In each of a cart's two caster wheels, two 608 bearings stand 26 mm apart, face to face, on an M8 bolt that clamps the whole stack between the fork's legs with up to 8 kN. Something must carry that clamp force from one inner ring to the other, so that the bearings are not squeezed sideways; the inner rings' faces are 12.5 mm across, and the hub turns round this part with a bore of at least 19.4 mm. The floor is damp at times, and 600 pieces are needed a year.

Clamp force has to go through the inner rings only, so this is a plain tube exactly as long as the gap: 26 mm, faced square at both ends.

The outside is 12 mm, just inside the 12.5 mm ring faces. It therefore cannot touch the outer rings or seals, and it leaves 3.7 mm to the turning hub. The bore is 8.4 mm, which slides over the bolt and keeps the tube nearly central.

That leaves a section of π/4 x (12² - 8.4²) = 58 mm². At 8 kN it is pressed with 139 MPa, which 6061-T6 bears with reserve, and aluminium does not rust in the damp. The bolt's tightening torque has to respect the 8 kN. Turning from bar gives length and square faces in one set-up.

The model, in CadQuery:

```python
"""Axle sleeve."""

import cadquery as cq

HUB_BOSS = 20
SPACER_D = 12
SPACER_BORE = 8.4
BEARINGS = {"608": (8, 22, 7, 12.5), "6000": (10, 26, 8, 15), "6001": (12, 28, 8, 17.1), "6003": (17, 35, 10, 22.8), "6004": (20, 42, 12, 27), "6202": (15, 35, 11, 21.4)}  # bore, outside, width, inner ring

AXLE_SLEEVE_L = 2 * (HUB_BOSS - BEARINGS["608"][2])

result = cq.Workplane("XY").circle(SPACER_D / 2).circle(SPACER_BORE / 2).extrude(AXLE_SLEEVE_L)
```
